Middle housing of a rotary module: it holds the motor's stator and carries the module on the machine. Axis z starts at the tool face; x points to the connectors.

- Fills z 34 to 102, flush with neighbours at x -30 to 38, y ±30.
- Stator: 50 mm across, core z 47.5 to 87.5, 3 Nm, runs 70 K warm. Enters from the front; leads leave at y 12.5, z 41.8.
- End neighbours: spigots 51.97 x 1.8 mm; 3 mm dowels at x 30 (front), x 33 (rear); M5 screws 4.5 mm inside the front corners, M4 5 mm inside the rear ones.
- Machine, either y side: four M5 on 40 x 30 mm around z 66, two 8 mm sleeves 35 mm apart, 2.6 mm deep.
- On +x: power connector at y 12.5, z 45 (M2.5, 16.4 mm square); signal plate 19 x 20 mm at y -14, z 46 (M2, 14.5 x 16 mm), wired from the front at x 28.5; M5 earth screw at y -19, z 92.
- At z 0: 150 N sideways, 150 N axial, 2.5 Nm.
- IP54; 400 a year.

The stator must stay tight when warm, and both neighbours must line up with it. I shrink the housing on: the seat is 49.91 mm, 0.09 mm under the stator. At 70 K the aluminium gives back 0.04 mm, so 0.05 mm of grip remains. Cold, the mean hoop stress is at most 0.09 / 50 x 71,000 = 128 MPa. 7075-T6 yields near 500 MPa, but this pull lasts for life and runs across the bar's grain, where T6 can crack in damp air from about 50 MPa. So the housing is of 7075-T73: it yields near 400 MPa and withstands such cracking to about 300 MPa. That leaves room for 2.3 times the mean stress where holes thin the wall.

It is milled from bar. Seat and both 52 mm pilots are cut in one set-up, so they share an axis. The stator stops on a 49 mm shoulder at z 87.5.

The plain side walls over the stator go down to 5 mm, and about 2 mm remains behind the deepest holes. The M5 mounting threads sit at x ±20, where the round bore falls away, so they can be 8 mm deep. Held by one side, the worst screw sees roughly 320 N.

A 6 mm slot, open to the front, lets the leads enter with the stator. A 13 mm recess under the power connector gives room for them and for the earth lug's M3 screw.

CAD program (build123d, mm):

```python
"""Motor housing, of aluminium 7075-T73: in T6 the stator's shrink fit could crack it."""

import functools
import math
from typing import NamedTuple
from build123d import *

BACK_X, CONNECTOR_X, WIDTH, CORNER_R = -30, 38, 60, 3
SIDE_Y, MID_X = WIDTH / 2, (BACK_X + CONNECTOR_X) / 2
FRONT_JOINT_Z = 34
REAR_JOINT_Z = 102
EDGE = 0.2
LEAD_IN = 0.4
PILOT_D = 52
PILOT_DEPTH = 2
DOWEL_D, DOWEL_L, FRONT_DOWEL_X, REAR_DOWEL_X = 3, 6, 30, 33
DOWEL_TIGHT = DOWEL_D - 0.02
FLANGE_SCREW_INSET, REAR_SCREW_INSET = 4.5, 5
MOUNT_Z, MOUNT_PITCH_X, MOUNT_PITCH_Z = 66, 40, 30
CENTRING_D, CENTRING_PITCH, CENTRING_DEPTH = 8, 35, 2.6  # for centring sleeves 8 x 5.35
STACK_Z = 47.5
STACK_L = 40
STATOR_D = 50
SHOULDER_D = 49
STATOR_SEAT_D = STATOR_D - 0.09  # the housing is shrunk on; 70 K of running heat takes 0.04 of this back
RISER_X, RISER_D = 28.5, 6
M8_AT, PLATE, PLATE_R, PLATE_T, PLATE_SINK, PLATE_SCREWS = (-14, 46), (19, 20), 2, 1.5, 0.5, (14.5, 16)
PLATE_X, PLATE_PLAY = CONNECTOR_X - PLATE_SINK - PLATE_T, 0.2
M8_ROOM_D, M8_ROOM_X, M8_RING_D, M8_RING_DEPTH = 11.8, 25.5, 14.4, 0.75
M17_AT = (12.5, 45)
M17_SCREWS = 16.4
TERMINAL_D, TERMINAL_X, LEAD_HOLE_D, LEAD_HOLE_DROP = 13, 33, 5.5, 3.2  # the room under the M17 connector
LEAD_AT = (M17_AT[0], M17_AT[1] - LEAD_HOLE_DROP)
LEAD_SLOT_W = 6
LEAD_SLOT_X = (16, 31)
LEAD_SLOT_Z = 45
LUG_RISE = 3.4
LUG_AT = (M17_AT[0], M17_AT[1] + LUG_RISE)
EARTH_AT, EARTH_SEAT_D, EARTH_SEAT_DEPTH = (-19, 92), 11, 0.3
PITCH = {2: 0.4, 2.5: 0.45, 3: 0.5, 4: 0.7, 5: 0.8}
UP, DOWN, INWARD, OUTWARD = (0, 0, 1), (0, 0, -1), (-1, 0, 0), (1, 0, 0)


class Hole(NamedTuple):
    """A hole from the point `at` on a face. Depths are of the full diameter; mouth is that of its 90 degree countersink."""
    at: tuple
    along: tuple
    d: float
    depth: float
    mouth: float = 0
    tap: float = 0
    tap_depth: float = 0
    pitch: float = 0
    reamed: float = 0  # depth of the H7 part
    flat: bool = False

    @property
    def drill(self):
        return round(self.d - 0.2, 1) if self.reamed else self.d


POINT_ANGLE = 140
POINT = 0.5 / math.tan(math.radians(POINT_ANGLE / 2))  # a drill point's length for each mm of diameter


def tapped(at, along, size, thread, depth, mouth=None, pitch=None):
    pitch = pitch or PITCH[size]
    return Hole(at, along, round(size - pitch, 2), depth, size + 0.4 if mouth is None else mouth, size, thread, pitch)


def reamed(at, along, d, depth):
    return Hole(at, along, d, depth + 0.6, d + 0.6, reamed=depth)


def corners(inset):
    return [(x, y) for x in (BACK_X + inset, CONNECTOR_X - inset) for y in (inset - SIDE_Y, SIDE_Y - inset)]


def square(centre, across, high):
    return [(centre[0] + i * across / 2, centre[1] + j * high / 2) for i in (-1, 1) for j in (-1, 1)]


def turned(profile, mode=Mode.ADD, at=Plane.XY):
    """Revolves a profile of (radius, z) points about the plane's normal."""
    with BuildSketch(Plane(at.origin, at.x_dir, -at.y_dir)) as half:
        Polygon(*profile, align=None)
    revolve(half.sketch, Axis(at.origin, at.z_dir), mode=mode)


def cut(holes):
    for hole in holes:
        top, step = hole.tap or hole.d, hole.tap_depth or hole.reamed
        profile = [(0, 0), (hole.mouth / 2, 0), (top / 2, (hole.mouth - top) / 2)] if hole.mouth else [(0, 0), (top / 2, 0)]
        if step:
            profile += [(top / 2, step), (hole.drill / 2, step)]
        profile += [(hole.drill / 2, hole.depth), (0, hole.depth + (0 if hole.flat else POINT * hole.drill))]
        turned(profile, Mode.SUBTRACT, Plane(hole.at, z_dir=hole.along))


def prism(sketch, z0, z1, mode=Mode.ADD, at=Plane.XY):
    """Extrudes a sketch between two heights above the plane."""
    extrude(at.offset(z0) * sketch, z1 - z0, dir=at.z_dir, mode=mode)


def wall_plane(at, x=CONNECTOR_X):
    """On the connector face at (y, z), looking out."""
    return Plane((x, *at), (0, 1, 0), OUTWARD)


FLANGE_SCREWS, REAR_SCREWS = corners(FLANGE_SCREW_INSET), corners(REAR_SCREW_INSET)
MOTOR_FRONT_HOLES = [
    *(tapped((x, y, FRONT_JOINT_Z), UP, 5, 11, 13) for x, y in FLANGE_SCREWS),
    reamed((FRONT_DOWEL_X, 0, FRONT_JOINT_Z), UP, DOWEL_TIGHT, DOWEL_L / 2),
    Hole((RISER_X, M8_AT[0], FRONT_JOINT_Z), UP, RISER_D, M8_AT[1] - FRONT_JOINT_Z, RISER_D + 1)]
MOTOR_REAR_HOLES = [
    *(tapped((x, y, REAR_JOINT_Z), DOWN, 4, 11, 13) for x, y in REAR_SCREWS),
    reamed((REAR_DOWEL_X, 0, REAR_JOINT_Z), DOWN, DOWEL_TIGHT, DOWEL_L / 2)]
MOUNT_HOLES = {s: [tapped((x, s * SIDE_Y, z), (0, -s, 0), 5, 8, 10, 6.4) for x, z in square((0, MOUNT_Z), MOUNT_PITCH_X, MOUNT_PITCH_Z)] for s in (-1, 1)}
CENTRING_BORES = {s: [Hole((i * CENTRING_PITCH / 2, s * SIDE_Y, MOUNT_Z), (0, -s, 0), CENTRING_D, CENTRING_DEPTH, CENTRING_D + 0.4, flat=True) for i in (-1, 1)] for s in (-1, 1)}
MOTOR_WALL_BORES = [
    Hole((CONNECTOR_X, *EARTH_AT), INWARD, EARTH_SEAT_D, EARTH_SEAT_DEPTH, flat=True),
    Hole((CONNECTOR_X, *M17_AT), INWARD, TERMINAL_D, CONNECTOR_X - TERMINAL_X, TERMINAL_D + 2 * EDGE, flat=True),
    Hole((PLATE_X, *M8_AT), INWARD, M8_RING_D, M8_RING_DEPTH, flat=True),
    Hole((PLATE_X, *M8_AT), INWARD, M8_ROOM_D, PLATE_X - M8_ROOM_X, flat=True)]
MOTOR_WALL_HOLES = [
    tapped((CONNECTOR_X - EARTH_SEAT_DEPTH, *EARTH_AT), INWARD, 5, 9.5, 11.5),
    tapped((TERMINAL_X, *LUG_AT), INWARD, 3, 6, 7),
    Hole((TERMINAL_X, *LEAD_AT), INWARD, LEAD_HOLE_D, 5, LEAD_HOLE_D + 0.3),
    *(tapped((CONNECTOR_X, *p), INWARD, 2.5, 6.6, 7.8) for p in square(M17_AT, M17_SCREWS, M17_SCREWS)),
    *(tapped((PLATE_X, *p), INWARD, 2, 5.3, 6.3, 0) for p in square(M8_AT, *PLATE_SCREWS))]


def body_outline():
    with BuildSketch() as outline:
        with Locations((MID_X, 0)):
            RectangleRounded(CONNECTOR_X - BACK_X, WIDTH, CORNER_R)
    return outline.sketch


def lead_slot():
    with BuildSketch() as slot:
        with Locations((sum(LEAD_SLOT_X) / 2, LEAD_AT[0])):
            SlotOverall(LEAD_SLOT_X[1] - LEAD_SLOT_X[0], LEAD_SLOT_W)
    return slot.sketch


def plate_outline(grow=0.0):
    with BuildSketch() as outline:
        RectangleRounded(PLATE[0] + 2 * grow, PLATE[1] + 2 * grow, PLATE_R + grow)
    return outline.sketch


@functools.cache
def make_motor_housing():
    z0, z1, pilot, seat = FRONT_JOINT_Z, REAR_JOINT_Z, PILOT_D / 2, STATOR_SEAT_D / 2
    with BuildPart() as housing:
        prism(body_outline(), z0, z1)
        chamfer(housing.edges().filter_by(Plane.XY), EDGE)
        turned([(0, z0), (pilot + EDGE, z0), (pilot, z0 + EDGE), (pilot, z0 + PILOT_DEPTH), (seat + LEAD_IN, z0 + PILOT_DEPTH),
                (seat, z0 + PILOT_DEPTH + LEAD_IN), (seat, STACK_Z + STACK_L), (SHOULDER_D / 2, STACK_Z + STACK_L),
                (SHOULDER_D / 2, z1 - PILOT_DEPTH), (pilot, z1 - PILOT_DEPTH), (pilot, z1 - EDGE), (pilot + EDGE, z1), (0, z1)], Mode.SUBTRACT)
        prism(plate_outline(PLATE_PLAY), 0, CONNECTOR_X - PLATE_X, Mode.SUBTRACT, wall_plane(M8_AT, PLATE_X))
        prism(lead_slot(), z0, LEAD_SLOT_Z, Mode.SUBTRACT)
        cut(MOTOR_FRONT_HOLES + MOTOR_REAR_HOLES + MOTOR_WALL_BORES + MOTOR_WALL_HOLES)
        for side in (-1, 1):
            cut(MOUNT_HOLES[side] + CENTRING_BORES[side])
    return housing.part


result = make_motor_housing()
```
